Right-hand wall of a model dumper's tipping bed, which holds 0.5 kg of damp sand and carries one end of the swinging gate. Datum: lower inner corner at the gate end; x runs to the headboard, z up, y outward.

- It stands on a floor ledge 4 wide and 132.5 long. The floor's top is at z 1.
- Its rim is level with the gate's, at z 29.3.
- The floor has a screw hole at x 4.8, y 2; an M1.6 screw stands 4.8 out of it.
- The headboard closes x 132.5, with M1.6 screws standing 4 out at y 2, z 4.3 and 26.9.
- The gate turns on a 2.94 mm bush at x 6, z 35.3. Between the gate's hanger, at y -0.2, and the bush's head there are 2.0 mm.
- Half the gate's 65 g hangs here.
- At most 35 g.
- 300 a year.

The screws enter the edges of this wall, so it needs the ledge's full 4 mm there, but a solid plate would weigh 42 g. I mill it from aluminium 6061-T6 and sink a panel 2.6 mm deep into the outer face. That takes off about 12 g and leaves a 1.4 mm skin, ample for 28 mm of sand.

The panel's limits follow the screws. A 9.5 mm post stays at the gate end for the floor screw and the root of the ear. Rails of 9 and 4.8 mm stay below and above for the headboard screws. The panel's edges slope at 30 degrees, and it runs out at the headboard end.

The gate hangs from an ear that rises out of the rim at the inner face, with a 3 mm hole for the bush. The ear is 1.5 mm thick, so in its 2.0 mm gap the gate swings without being pinched.

The part in CadQuery (millimetres):

```python
"""Bed side right. x and z are the whole vehicle's: the brief's datum lies at x -112.5, y 0, z 47.7."""

from math import atan2, cos, dist, radians, sin, sqrt, tan
import cadquery as cq

X, Y, Z = cq.Vector(1, 0, 0), cq.Vector(0, 1, 0), cq.Vector(0, 0, 1)
SIDES = (-1, 1)  # left, right
PITCH = {1.6: 0.35, 2: 0.4, 3: 0.5, 4: 0.7}
CORE = {1.6: 1.25, 2: 1.6, 3: 2.5, 4: 3.3}
DRILL_POINT = 118
HULL_TOP = 42.5
BED_X, BED_HALF, BED_Z, BED_TOP = (-112.5, 20), 48.5, HULL_TOP, 77
SIDE_T, SIDE_Z, POST_X = 4, 47.7, -103
PANEL_Z, PANEL_DEPTH, PANEL_BEVEL = (56.7, 72.2), 2.6, 30
HEADBOARD_SCREWS = [(s * (BED_HALF - SIDE_T / 2), z) for s in SIDES for z in (52, 74.6)] + [(y, 45.5) for y in (-15, 0, 15)]
POST_SCREW = (-107.7, BED_HALF - SIDE_T / 2)
GATE_PIVOT, EAR_R, EAR_T, EAR_BORE = (-106.5, 83), 3.3, 1.5, 3


def front(y=0):
    """The sketch plane (x, z) at y; it extrudes toward -y."""
    return cq.Workplane("XZ", origin=(0, y, 0))


def tangent(point, centre, r, side):
    """Where a line from the point touches the circle."""
    angle = atan2(point[1] - centre[1], point[0] - centre[0]) + side * atan2(sqrt(dist(point, centre) ** 2 - r * r), r)
    return centre[0] + r * cos(angle), centre[1] + r * sin(angle)


def tapped(at, way, size, grip):
    """A blind thread for a screw that enters by grip, ending in the drill's point."""
    depth = round(grip + 1.5 * PITCH[size] + 0.05, 1)
    core_depth = round(depth + 1.5 * PITCH[size] + 0.1, 1)
    r, core_r = size / 2, CORE[size] / 2
    tip = core_depth + core_r / tan(radians(DRILL_POINT / 2))
    return (
        cq.Workplane(cq.Plane(origin=at, xDir=Y, normal=Y.cross(way)))
        .polyline([(0, 0), (r, 0), (r, depth), (core_r, depth), (core_r, core_depth), (0, tip)])
        .close()
        .revolve(360, (0, 0), (0, 1))
    )


def bed_panel(plane, depth):
    """The outline of the side's recess at a depth under its outer face."""
    inset, full = (tan(radians(PANEL_BEVEL)) * d for d in (depth, PANEL_DEPTH))
    r, end = 0.8 + full - inset, BED_X[1] + 5
    x0, z0, z1 = POST_X + inset, PANEL_Z[0] + inset, PANEL_Z[1] - inset
    return (
        plane.moveTo(end, z0)
        .lineTo(end, z1)
        .lineTo(x0 + r, z1)
        .tangentArcPoint((-r, -r))
        .lineTo(x0, z0 + r)
        .tangentArcPoint((r, -r))
        .close()
    )


def make_bed_side_right():
    side = cq.Workplane("XY", origin=(BED_X[0], 0, SIDE_Z)).box(
        BED_X[1] - BED_X[0], SIDE_T, BED_TOP - SIDE_Z, centered=False
    )

    left, right = (BED_X[0], BED_TOP), (POST_X + 1, BED_TOP)
    start, end = tangent(left, GATE_PIVOT, EAR_R, -1), tangent(right, GATE_PIVOT, EAR_R, 1)
    ear = (
        front()
        .moveTo(*start)
        .lineTo(*left)
        .lineTo(*right)
        .lineTo(*end)
        .threePointArc((GATE_PIVOT[0], GATE_PIVOT[1] + EAR_R), start)
        .close()
        .extrude(-EAR_T)
    )
    side = side.union(ear)

    outline = bed_panel(front(SIDE_T), 0)
    recess = bed_panel(outline.workplane(offset=PANEL_DEPTH), PANEL_DEPTH).loft(ruled=True)
    side = side.cut(recess)

    side = side.cut(front().moveTo(*GATE_PIVOT).circle(EAR_BORE / 2).extrude(-EAR_T))
    side = side.cut(tapped((POST_SCREW[0], SIDE_T / 2, SIDE_Z), Z, 1.6, 10 - SIDE_Z + BED_Z))
    for _, z in HEADBOARD_SCREWS[:2]:
        side = side.cut(tapped((BED_X[1], SIDE_T / 2, z), -X, 1.6, 4))
    return side


result = make_bed_side_right()
```
